- Right foot of a 1.7 kg walking robot, which at times stands on it alone with 0.1 kg in its hands (18 N).
- Datum: ankle roll axis, running fore and aft; x outward, y forward, z up, in mm.
- A servo sits on the foot: x from −10 to 30, z ±10, end faces at y = ±20.25. Front screws (x, z): (13, 0), (20, −7), (27, 0). Rear screws: a 15 mm square centred at (20, 0). It stalls at 1.5 N m. Round the axis, each end face carries a boss of 13 diameter, 1.2 high, and a horn of 20 diameter at y = ±22.5 to ±26.5. The servo drops in from above with both horns on.
- The ankle's bracket turns about the axis on rounded cheeks of 11.5 radius, at y = ±26.7 to ±27.7.
- The ankle pitch axis crosses 9.9 ahead of the datum's origin.
- The robot's middle plane is at x = −33, and the other foot mirrors this one.
- Rubber pads 1.5 thick are glued underneath.
- The toe gets knocks of about 30 N.
- 1,000 a year, indoors.

Balance on one leg asks for a large sole set low, with the servo held at both ends. One blank of 1 mm aluminium 5052-H32 does it, laser-cut and folded.

The plate is 78 × 140 mm. It reaches 25 mm inward of the axis, which leaves 8 mm to the robot's middle plane, and 53 mm outward. Fore and aft it is centred under the pitch axis. Its top lies 12.5 mm below the roll axis, so the bracket's rounded cheeks pass over it with 1 mm to spare.

Two upright tabs hold the servo's ends, with 0.2 mm of play on each side for paint. They are folded out of the window beneath the servo and need no extra sheet. The toe tab's root is widened from 40 to 45 mm against knocks.

Rims 11 mm high, dipping to 6 mm in the middle, stiffen the long edges, and 4.5 mm lips do the same for the window. The outer lip stops short so that the toe tab can be folded.

CAD program (FreeCAD, mm):

```python
"""Right foot."""

import math

import FreeCAD as App
import Part
from FreeCAD import Vector

SHEET = 1
BEND_R = 1
FOLD = BEND_R + SHEET  # from the outside of a square bend to where the flat begins
RELIEF = 1  # notches where bends end
CORNER_R = 1
M2_CLEAR = 2.2
NOSE, TAIL, SERVO_W, SERVO_H = 10, 30, 20, 40.5
FACE = SERVO_H / 2
HORN_R = 7
MOUNT, SQUARE = 20, 7.5  # centre of the mounting holes; half the side of their square on the idler face
DRIVE_NEAR, DRIVE_FAR = (MOUNT - HORN_R, 0), (MOUNT + HORN_R, 0)
IDLER_NEAR = [(MOUNT - SQUARE, SQUARE), (MOUNT - SQUARE, -SQUARE)]
IDLER_FAR = [(MOUNT + SQUARE, SQUARE), (MOUNT + SQUARE, -SQUARE)]
IDLER_SCREWS = IDLER_NEAR + IDLER_FAR
PLAY = 0.2  # on each side of a servo, for paint and bending; the bracket's screws draw it shut
FORK = FACE + PLAY
LIP = 4.5
FOOT_W, FOOT_L, FOOT_MID = 78, 140, (14, 10)
FOOT_CLIP = (19, 10)
FOOT_HOLES = (61, 120)
DECK = -12.5
RIM_H, RIM_DIP, RIM_DIP_L = 11, 5, 30
WINDOW = (-14, 34)
TOE_TAB_TOP, TAB_EAR = 3, -6
TOE_GUSSET = 5  # widens the toe tab's root, to bear a 30 N knock on the toe
LIP_END = 10  # y at which the window's outer lip stops, short of the toe tab, to clear the die of that tab


def outline(points, radius, keep):
    """A polygon whose corners are rounded, except those that keep() picks."""
    edges, ends = [], []
    for before, corner, after in zip(points[-1:] + points[:-1], points, points[1:] + points[:1]):
        if keep(corner):
            ends.append((corner, corner))
            continue
        back, ahead = (before - corner).normalize(), (after - corner).normalize()
        half = back.getAngle(ahead) / 2
        reach = radius / math.tan(half)
        first, last = corner + back * reach, corner + ahead * reach
        middle = corner + (back + ahead).normalize() * (radius / math.sin(half) - radius)
        edges.append(Part.Arc(first, middle, last).toShape())
        ends.append((first, last))
    for (_, start), (end, _) in zip(ends, ends[1:] + ends[:1]):
        edges.append(Part.LineSegment(start, end).toShape())
    return Part.Face(Part.Wire(Part.sortEdges(edges)[0]))


def both_sides(half):
    """The points of a right half, followed by their mirror images."""
    return half + [(-x, y) for x, y in reversed(half) if x]


def holes(spots, along, d=M2_CLEAR):
    """Cylinders that pierce the sheet."""
    return [Part.makeCylinder(d / 2, SHEET, spot, along) for spot in spots]


def bend(start, end):
    """A square bend about the line from start to end, swept right-handed from below."""
    near, far = Vector(0, 0, -BEND_R), Vector(0, 0, -FOLD)
    section = Part.Face(Part.makePolygon([start + near, start + far, end + far, end + near, start + near]))
    return section.revolve(start, end - start, 90)


TOE_SCREWS = [DRIVE_NEAR, (MOUNT, -HORN_R), DRIVE_FAR]


def sole(half_width):
    """The foot's plan about its middle: a rectangle with clipped corners."""
    clip_x, clip_y = FOOT_CLIP
    return both_sides([(FOOT_W / 2 - clip_x, -FOOT_L / 2), (half_width, clip_y - FOOT_L / 2), (half_width, FOOT_L / 2 - clip_y), (FOOT_W / 2 - clip_x, FOOT_L / 2)])


def make_right_foot():
    """Two rims, two servo tabs and two lips stand up from the plate; tabs and lips come out of its window."""
    (mid_x, mid_y), z = FOOT_MID, DECK + BEND_R
    half, rim, root = FOOT_W / 2 - FOLD, FOOT_L / 2 - FOOT_CLIP[1], FORK + FOLD
    inner_x, lip_x, lip_y = WINDOW[0] - FOLD, WINDOW[1] + FOLD, root - 2 * RELIEF
    under, up = DECK - SHEET, Vector(0, 0, 1)

    plan = [Vector(mid_x + x, mid_y + y, under) for x, y in sole(half)]
    plate = outline(plan, 2 * CORNER_R, lambda v: abs(v.x - mid_x) == half).extrude(up * SHEET)
    plate = plate.cut(Part.makeBox(lip_x - inner_x, 2 * root, SHEET, Vector(inner_x, -root, under)))
    cuts = holes([Vector(mid_x + i * FOOT_HOLES[0] / 2, mid_y + j * FOOT_HOLES[1] / 2, under) for i in (-1, 1) for j in (-1, 1)], up)
    cuts += holes([Vector(-NOSE - RELIEF, s * root, under) for s in (1, -1)], up, 2 * RELIEF)
    cuts += holes([Vector((TAIL + TOE_GUSSET + lip_x) / 2, root, under)], up, lip_x - TAIL - TOE_GUSSET)
    plate = plate.cut(cuts)

    parts = []
    for s in (1, -1):
        x = mid_x + s * half
        parts.append(bend(Vector(x, mid_y + s * rim, z), Vector(x, mid_y - s * rim, z)))
        high, low = RIM_H - FOLD, RIM_H - FOLD - RIM_DIP
        edge = both_sides([(rim, 0), (rim - high, high), (RIM_DIP_L / 2 + RIM_DIP, high), (RIM_DIP_L / 2, low)])
        flat = outline([Vector(x + s * BEND_R, mid_y + u, z + v) for u, v in edge], CORNER_R, lambda v: v.z == z)
        parts.append(flat.extrude(Vector(s * SHEET, 0, 0)))

    for x, start, end, s in ((lip_x, -lip_y, LIP_END, -1), (inner_x, lip_y, -lip_y, 1)):
        parts.append(bend(Vector(x, start, z), Vector(x, end, z)))
        edge = [(start, z), (end, z), (end, z + LIP - FOLD), (start, z + LIP - FOLD)]
        flat = outline([Vector(x + s * BEND_R, u, v) for u, v in edge], CORNER_R, lambda v: v.z == z)
        parts.append(flat.extrude(Vector(s * SHEET, 0, 0)))

    heel, toe = [(TAIL, z), (TAIL, SERVO_W / 2)], [(TAIL + TOE_GUSSET, z), (TAIL, z + TOE_GUSSET), (TAIL, TOE_TAB_TOP)]
    for s, outer, screws in ((-1, heel, IDLER_SCREWS), (1, toe, TOE_SCREWS)):
        ends = [Vector(-NOSE, s * root, z), Vector(outer[0][0], s * root, z)]
        parts.append(bend(*ends[::-s]))
        inner = MOUNT - SQUARE - 3
        edge = [(-NOSE, z), *outer, (inner, outer[-1][1]), (inner, -4), (inner - 5, -9), (5 - NOSE, -9), (2 - NOSE, TAB_EAR), (-NOSE, TAB_EAR)]
        flat = outline([Vector(u, s * FORK, v) for u, v in edge], CORNER_R, lambda v: v.z == z)
        tab = flat.extrude(Vector(0, s * SHEET, 0))
        parts.append(tab.cut(holes([Vector(u, s * FORK, v) for u, v in screws], Vector(0, s, 0))))

    return plate.multiFuse(parts).removeSplitter()


result = make_right_foot()
Part.show(result)
```
